Hoses run up through the middle of a slewing turret, right beside the pinion that turns it, and this part keeps them off the teeth. From the slew axis, the pinion's centre is 114 mm out with a tip radius of 31.5, and the edge of the hose opening is 60 out on the same side. A curved guard of inside radius 111 surrounds the rest of the opening and stops at two ends, each 76 out and 81 to one side. The turret plate lies above and has a bore of radius 41.5 round the pinion's centre for the slew motor; the fixed seat is 41 mm below the plate and turns relative to it, with a hole of radius 110 for the hoses and two end stops that reach into the hole. Loads are only rubbing hoses and splashed grease. One per machine, 150 a year.

Only hoses lean on this wall, so 2 mm DC01 sheet is enough, cut by laser and welded under the turret plate.

A flat strip closes the gap in the curved guard by the shortest way. Continuing the curve would run into the pinion, whose teeth come in to 114 − 31.5 = 82.5 from the slew axis. The strip's faces lie at 76 and 78, which leaves 4.5 mm to the teeth and 16 mm to the edge of the hose opening. The motor's bore comes in to 114 − 41.5 = 72.5, so the middle 41 mm of the strip's top edge has no plate over it. The strip is welded to the plate on both sides of the bore only. A slit 3.5 mm wide stays open there: too narrow for a hose, but a little grease can get through.

It is 161.8 long, so it meets both ends of the curved guard. Its height is 40, which leaves 1 mm over the seat and its end stops, so the turret turns freely. It needs no holes or bends.

CAD program (build123d, mm):

```python
"""Pinion guard. Zero is the middle of its top edge, on the face toward the hoses: 76 from the slew axis, at the turret plate's underside. y runs out to the pinion, z up."""

import math
from functools import cache
from build123d import *

SEAT_Z = 319
SEAT_T = 20
SEAT_HOLE = 220
PILOT_H = 2
TURRET_Z = 398
TURRET_T = 20
RING_Z = SEAT_Z + SEAT_T - PILOT_H
GEAR_GUARD_T = 2
PINION_GUARD_Y = 76
GEAR_GUARD_R, GEAR_GUARD_H = SEAT_HOLE / 2 + 1, TURRET_Z - TURRET_T - RING_Z - 1
GEAR_GUARD_GAP = math.degrees(math.acos(PINION_GUARD_Y / GEAR_GUARD_R))


@cache
def make_pinion_guard():
    with BuildPart() as guard:
        Box(2 * GEAR_GUARD_R * math.sin(math.radians(GEAR_GUARD_GAP)), GEAR_GUARD_T, GEAR_GUARD_H, align=(Align.CENTER, Align.MIN, Align.MAX))
    return guard.part


result = make_pinion_guard()
```
